This link ties an exoskeleton's right hip drive to its pelvis frame. Datum: hip axis at hub face; rearward, up, outboard.

Hub: 40 mm pilot, 3 long; six M6 threads on a 60 circle, the first 30° above rearward; two 6 mm dowels on that circle, fore and aft, 9 long. The thigh housing, radius 53, turns 1 mm outboard. Its 8 mm pin, 44.5 above the axis when standing, reaches 5 past the face and must stop at 106° flexion and 36° extension.

Frame, outer faces 21 inboard: M6 screws at rear −3 and 23, up 129, 161, 188 and 214; 6 mm dowels at (10, 124), (10, 166), (−7, 201) and (27, 201). A tilt sensor outside needs M4 at (10, 115) and (10, 175).

Each step brings 125 N m about the axis and 60 sideways; a stumble, 380 sideways, shared with straps. 100 a year.

The pin can do its stopping inside the bracket: an arc groove 8.6 wide and 5.5 deep takes it, and its two ends are the hip's limits. Of the 12 mm disc 6.5 is left under the groove; over its 84 mm chord, each step's 60 N m gives about 100 MPa. That is around the fatigue limit of 6061, so I take 7075-T6. A stumble's 380 N m would pass even its yield unless straps take their share, to be load-tested.

Above the disc the arm steps 9 mm inboard at 45° to lie on the frame, and runs up 58 mm wide past both sets of screws.

Hub screws go in from the wearer's side with their heads sunk 6.5 mm. The frame's dowels carry the 125 N m: 42 mm apart, 3 kN each, 105 MPa in shear.

It is milled from plate, hub side first, so that pilot, dowel holes and groove share one set-up, then anodised against sweat.

The part in build123d (millimetres):

```python
"""Right hip bracket.

Origin on the hip axis in the thigh housing's inner face, 1 mm outboard of the hub face; Y up, Z outboard.
Drawn as the left bracket, with X rearward, and then mirrored, so that the right one's X points forward.
"""

import functools
from math import cos, degrees, hypot, radians, sin
from build123d import *

SUB = Mode.SUBTRACT
LEFT, RIGHT = SIDES = (1, -1)


def pairs(*points):
    return [(s * x, y) for x, y in points for s in SIDES]


def ring(d, count, first=0):
    return [(d / 2 * cos(a), d / 2 * sin(a)) for a in (radians(first + 360 * k / count) for k in range(count))]


THIGH_X = 198
HIP_RANGE = (-34, 104)
OVERRUN = 2  # from the controller's limit to the hard stop
HIP_STOPS = (HIP_RANGE[0] - OVERRUN, HIP_RANGE[1] + OVERRUN)
HUB_DOWEL_SEAT = 5.98
HUB_PILOT = 40
HUB_SCREWS, HUB_DOWELS = ring(60, 6, 30), ring(60, 2)
STOP_Y = 44.5
STOP_D = 8
STOP_DEPTH = 5.5
DISC_R = 52
DISC_Z = (-13, -1)
BAND_X = 166
BAND_T = 10
BAND_UP = 145
UPRIGHT_Y = 10
BRACKET_TOP = 228
BAND_SCREWS = [(UPRIGHT_Y + y, BAND_UP + up) for y, up in pairs((13, -16), (13, 16))]
UPRIGHT_SCREWS = [(UPRIGHT_Y + y, up) for y, up in pairs((13, 188), (13, 214))]
BAND_DOWELS = [(UPRIGHT_Y, BAND_UP + s * 21) for s in SIDES]  # they take the hip's torque, at 105 MPa in shear
UPRIGHT_DOWELS = [(UPRIGHT_Y + s * 17, 201) for s in SIDES]
TILT_SCREWS = [(UPRIGHT_Y, BAND_UP - 30), (UPRIGHT_Y, BAND_UP + 30)]


def slab(sketch, z0, z1, mode=Mode.ADD, plane=Plane.XY):
    """Extrudes a sketch between two heights over a plane."""
    extrude(plane.offset(z0) * sketch, amount=z1 - z0, dir=plane.z_dir, mode=mode)


def turned(profile, at=((0, 0),), mode=Mode.ADD, plane=Plane.XY):
    """Revolves a profile of (diameter, z) about the plane's normal, at each place."""
    points = [(0, 0, profile[0][1]), *((d / 2, 0, z) for d, z in profile if d), (0, 0, profile[-1][1])]
    solid = Solid.revolve(Face(Wire.make_polygon(points)), 360, Axis.Z)
    add([solid.moved(plane.location * Pos(*p)) for p in at], mode=mode)


def bore(profile, at=((0, 0),), plane=Plane.XY):
    turned(profile, at, SUB, plane)


def holes(at, d, z0, z1, plane=Plane.XY):
    bore([(d, z0), (d, z1)], at, plane)


def outline(*corners):
    """A polygon of (x, y) or (x, y, corner radius)."""
    if sum(a[0] * b[1] - b[0] * a[1] for a, b in zip(corners, corners[1:] + corners[:1])) < 0:
        corners = corners[::-1]
    with BuildSketch() as s:
        Polygon(*[c[:2] for c in corners], align=None)
        for x, y, r in (c for c in corners if len(c) > 2 and c[2]):
            fillet(s.vertices().sort_by_distance((x, y, 0))[0], r)
    return s.sketch


def stop_groove(first, last):
    """The arc that the thigh housing's stop pin runs in, which it ends at two angles from +X."""
    play = degrees(0.3 / STOP_Y)
    first, last = first + play, last - play
    with BuildSketch() as s:
        SlotArc(Edge.make_circle(STOP_Y, start_angle=0, end_angle=last - first).rotate(Axis.Z, first), STOP_D + 0.6)
    return s.sketch


def hub_face(first, last):
    """Pilot, six M6, two dowels and the stop groove, where a link meets an output hub."""
    back, face = DISC_Z
    bore([(HUB_PILOT, face - 3.5), (HUB_PILOT, face - 0.5), (HUB_PILOT + 1, face)])
    bore([(11, back), (11, back + 6.5), (6.6, back + 6.5), (6.6, face)], HUB_SCREWS)
    holes(HUB_DOWELS, 6, back, face)
    slab(stop_groove(first, last), face - STOP_DEPTH, face, SUB)


def disc_and_arm(arm):
    with BuildSketch() as s:
        Circle(DISC_R)
        add(arm)
        fillet([v for v in s.vertices() if v.Y > 10 and abs(hypot(v.X, v.Y) - DISC_R) < 0.01], 12)
    return s.sketch


def crank(outer_y, inner_y, rise, end):
    """A link from the side: the disc, a 45 degree step of that rise, and the arm."""
    back, face = DISC_Z
    return outline((-DISC_R - 1, back), (inner_y, back), (inner_y + abs(rise), back + rise), (end + 1, back + rise),
                   (end + 1, face + rise), (outer_y + abs(rise), face + rise), (outer_y, face), (-DISC_R - 1, face))


HIP_CRANK = (84, 76, BAND_X + BAND_T - THIGH_X - DISC_Z[0])


@functools.cache
def make_left_hip_bracket():
    front, rear = UPRIGHT_Y - 29, UPRIGHT_Y + 29
    with BuildPart() as p:
        slab(disc_and_arm(outline((-38, 20), (38, 20), (rear, BRACKET_TOP, 16), (front, BRACKET_TOP, 16), (front, 112, 60))), -30, 30)
        slab(crank(*HIP_CRANK, BRACKET_TOP), -60, 60, Mode.INTERSECT, Plane.YZ)
        hub_face(90 - HIP_STOPS[1], 90 - HIP_STOPS[0])
        holes(BAND_SCREWS + UPRIGHT_SCREWS, 6, -30, 0)
        holes(BAND_DOWELS + UPRIGHT_DOWELS, HUB_DOWEL_SEAT, -30, 0)
        holes(TILT_SCREWS, 4, -30, 0)
    return p.part


part = make_left_hip_bracket()
side = RIGHT

result = part if side == LEFT else mirror(part, Plane.YZ)
```
